Design the part that holds one end of a pleated bellows over a laser cutter's guide rail; 2400 are needed a year. Heights are from the bellows' lower edge, widths from its middle. The bellows' end frame is 156 x 128 mm with M3 screws at ±40, height 85. Half of the parts to be designed stand between fixed steel cheeks 148.6 mm apart, under a roof at 128 mm. The others ride on the end of a travelling shoe, 104 mm wide and 12.7 mm thick, centred at height 46, with M5 threads at ±45. Rail, belt and drive wheel pass below, up to height 27 and out to ±48. An inductive sensor with 5 mm range looks up at the travelling part from height 35.7, 39 mm off the middle. At the end of travel a 20 mm rubber buffer strikes it at height 46, 29 mm off the middle, with 3.2 J.

One flat plate can serve both places if it is symmetrical and carries both sets of holes. It is laser-cut from 3.04 mm DC01: steel, because the inductive sensor must see it, and weldable for the fixed places. At 148.6 x 128.1 mm it fills the space between the cheeks.

A notch 116 mm wide and 37 mm high lets rail and belt through with about 10 mm above the rail. Its upper edge also passes 1.3 mm over the sensor, well inside the 5 mm range, so no separate target is needed. The buffer's middle lands 9 mm above that edge, where the shoe's end backs the plate, so most of the blow goes straight into the shoe.

The M3 holes are tapped in the plate, six threads deep, which is enough for fabric. The M5 holes are 5.5 mm clearance.

The part in OpenSCAD (millimetres):

```openscad
// Bellows seat. Carries a bellows' end on post, rear cap or gantry shoe; rail and belt
// pass through its notch, whose edge trips the home sensor.

$fn = 96;

STOUT = 1.9;
BRACKET = 3.04;
PLATE = 12.7;
CLEAR_5 = 5.5;
BEAM_W = 152.4;
BEAM_TOP = 617;
BETWEEN = BEAM_W - 2 * STOUT;  // width between the cheeks of a post
POST_TOP = 750;
BLOCK_H = 30;
SEAT_H = 12.7;
BELLOWS_LOW = 620;
BELLOWS_SCREWS = [[-40, 85], [40, 85]];
SHOE_LOW = BEAM_TOP + SEAT_H + BLOCK_H;
SEAT_SCREWS = [-45, 45];

half = BETWEEN / 2;
top = POST_TOP - STOUT - BELLOWS_LOW;
notch_half = 58;
notch_top = 37;
notch_r = 1;

module holes(d, at) {
    for (p = at) translate(p) circle(d = d);
}

// Open at the bottom: the lower rounded corners lie below the seat.
module notch() {
    below = 2 * notch_r;
    offset(r = notch_r) offset(delta = -notch_r)
        translate([-notch_half, -below])
            square([2 * notch_half, notch_top + below]);
}

module seat() {
    rotate([90, 0, 90])
        linear_extrude(height = BRACKET, center = true)
            difference() {
                translate([-half, 0]) square([2 * half, top]);
                notch();
                holes(3, BELLOWS_SCREWS);
                holes(CLEAR_5, [for (y = SEAT_SCREWS) [y, SHOE_LOW + PLATE / 2 - BELLOWS_LOW]]);
            }
}

seat();
```
